This hand lever moves a server drive tray 5 mm in or out against 60 N of connector, then serves as its handle. Datum: pivot axis (x, free end negative), tray front (y), underside (z); mm.

- Pivot pin: y 4.7, 2.6 thick, 2.0 at its top end.
- Bar to lie round: y 1.4 to 8, z 1.2 to 14.3, with knuckles of 3.3 radius at the pivot. The next part starts at x -74.4.
- Fixed catch in the bay: x 7.9 to 8.9, y 3 to 5, z -1 to 2. When open, whatever goes behind it must lie within x 7.6.
- Locking stud: 4.2 end, flush outside, at x -69.2, z 7.75.
- Stop at 50° open: face from x -6, y 10.2 to x -13.5, y 11.5, z 0 to 3.6.
- Pull: 50 N at x -65, open.
- 200,000 a year.

Quarter-hard stainless 304, 1 mm thick, is stamped and folded into a channel round the bar, with 0.2 mm of play above and below. The upper flange is cut back to 4.9 mm along its middle. Even with both flanges that shallow, the pull gives 50 x cos 50° x 49 / 11.8 = 133 MPa against a yield of 515 MPa.

The lower flange does the work at the pivot. Outside the tray it forks round the catch. The rear tooth draws the tray in and swings inside the tray's side when open. The front finger meets the catch after 17° and backs the tray out.

A tail on the same flange lands on the stop, 10.7 mm from the pivot, and takes the pull as 195 N.

A relief ends the lower bend beside the fork. Countersinks in the outer faces take the ends of the pin and stud.

The part in FreeCAD (millimetres):

```python
"""Lever."""

import math

import FreeCAD as App
import Part
from FreeCAD import Vector

SHEET = 1                                            # the lever's, which lies round the bar
FRONT_H, FRONT_D = 15.5, 8
MID = FRONT_H / 2
PIVOT_Y = 4.7
KNUCKLE_R = FRONT_D - PIVOT_Y
STOP = [(-6, 5.5), (-13.5, 6.8)]
BEND_R = SHEET
FOLD = SHEET + BEND_R
LEVER_L, HEEL, EAR_X, SWING = 73.8, 1, 3.6, 50
TOP_FLANGE = [(-LEVER_L, FOLD), (-LEVER_L, 7.3, 5), (-63, 7.3, 3), (-60, 4.9, 3), (-16, 4.9, 3), (-13, FRONT_D, 3),
              (EAR_X, FRONT_D, KNUCKLE_R), (EAR_X, 2.6, 1.6), (HEEL, FOLD)]
COS, SIN = math.cos(math.radians(SWING)), math.sin(math.radians(SWING))
TAIL_EDGE = [Vector(x * COS + y * SIN, y * COS - x * SIN + PIVOT_Y, 0) for x, y in STOP]
TAIL_ROOT, TAIL_TIP = (tuple(TAIL_EDGE[0] + (TAIL_EDGE[1] - TAIL_EDGE[0]) * k)[:2] for k in (-0.25, 1))
TAIL = [(-5, FRONT_D - 0.4, 4), (-2, 10.3, 3), (*TAIL_ROOT, 1), (*TAIL_TIP, 0.5), (4, TAIL_TIP[1], 4), (7.3, 15, 4), (7.3, 9.8, 3)]
SLOT_X, SLOT_Y = HEEL + 1.3, FOLD + 0.6              # relief at the end of the bend
CLAW = [(11, 6.7, 0.6), (11.4, 5, 0.6), (6.5, 5, 1.2), (6.5, 0.7, 2), (11, -1, 0.5), (10.3, -2.4, 0.5),
        (SLOT_X, -1.9, 2.5), (SLOT_X, SLOT_Y, 0.6), (HEEL, SLOT_Y, 0.55)]
LOW_FLANGE = [*TOP_FLANGE[:2], *TAIL, *CLAW, (HEEL, FOLD)]
RING_X, RING_D, RING_CONE = -69.2, 6.7, 120
STUD_END_D = 4.2
EAR_SINK_D, EAR_CONE = 3.4, 90
RIVET_END_D, RIVET_D = 2, 2.6
PLAY = 0.1


def rounded(corners):
    """A polygon, its corners rounded where they have a radius."""
    points = [Vector(c[0], c[1], 0) for c in corners]
    turns = []                                       # start, middle and end of each corner
    for i, corner in enumerate(corners):
        point = points[i]
        if len(corner) == 2:
            turns.append((point, point, point))
            continue
        radius = corner[2]
        back = (points[i - 1] - point).normalize()
        ahead = (points[(i + 1) % len(points)] - point).normalize()
        half = back.getAngle(ahead) / 2
        reach = radius / math.tan(half)
        inward = (back + ahead).normalize()
        turns.append((point + back * reach,
                      point + inward * (radius / math.sin(half) - radius),
                      point + ahead * reach))
    edges = []
    for i, (start, middle, end) in enumerate(turns):
        edges.append(Part.LineSegment(turns[i - 1][2], start).toShape())
        if len(corners[i]) == 3:
            edges.append(Part.Arc(start, middle, end).toShape())
    return Part.Face(Part.Wire(edges))


def at_end(y, z):
    """A point of the web's section."""
    return Vector(-LEVER_L, y, z)


# Web with its two bends
OUTER = FOLD - FOLD * math.sqrt(0.5)                 # middles of the bends
INNER = FOLD - BEND_R * math.sqrt(0.5)
section = [
    Part.Arc(at_end(FOLD, 0), at_end(OUTER, OUTER), at_end(0, FOLD)),
    Part.LineSegment(at_end(0, FOLD), at_end(0, FRONT_H - FOLD)),
    Part.Arc(at_end(0, FRONT_H - FOLD), at_end(OUTER, FRONT_H - OUTER), at_end(FOLD, FRONT_H)),
    Part.LineSegment(at_end(FOLD, FRONT_H), at_end(FOLD, FRONT_H - SHEET)),
    Part.Arc(at_end(FOLD, FRONT_H - SHEET), at_end(INNER, FRONT_H - INNER), at_end(SHEET, FRONT_H - FOLD)),
    Part.LineSegment(at_end(SHEET, FRONT_H - FOLD), at_end(SHEET, FOLD)),
    Part.Arc(at_end(SHEET, FOLD), at_end(INNER, INNER), at_end(FOLD, SHEET)),
    Part.LineSegment(at_end(FOLD, SHEET), at_end(FOLD, 0)),
]
web = Part.Face(Part.Wire([curve.toShape() for curve in section]))
lever = web.extrude(Vector(LEVER_L + HEEL, 0, 0))
for z, corners in ((0, LOW_FLANGE), (FRONT_H - SHEET, TOP_FLANGE)):
    flange = rounded(corners).extrude(Vector(0, 0, SHEET))
    flange.translate(Vector(0, 0, z))
    lever = lever.fuse(flange)
lever = lever.removeSplitter()

# Seats of the catch stud and the rivet
for at, inward, pin, sink, cone in ((Vector(RING_X, 0, MID), Vector(0, 1, 0), STUD_END_D, RING_D, RING_CONE),
                                    (Vector(0, PIVOT_Y, FRONT_H), Vector(0, 0, -1), RIVET_END_D, EAR_SINK_D, EAR_CONE),
                                    (Vector(0, PIVOT_Y, 0), Vector(0, 0, 1), RIVET_D, EAR_SINK_D, EAR_CONE)):
    sink_h = sink / 2 / math.tan(math.radians(cone / 2))
    lever = lever.cut(Part.makeCylinder((pin + PLAY) / 2, SHEET, at, inward))
    lever = lever.cut(Part.makeCone(sink / 2, 0, sink_h, at, inward))

result = lever
Part.show(result)
```
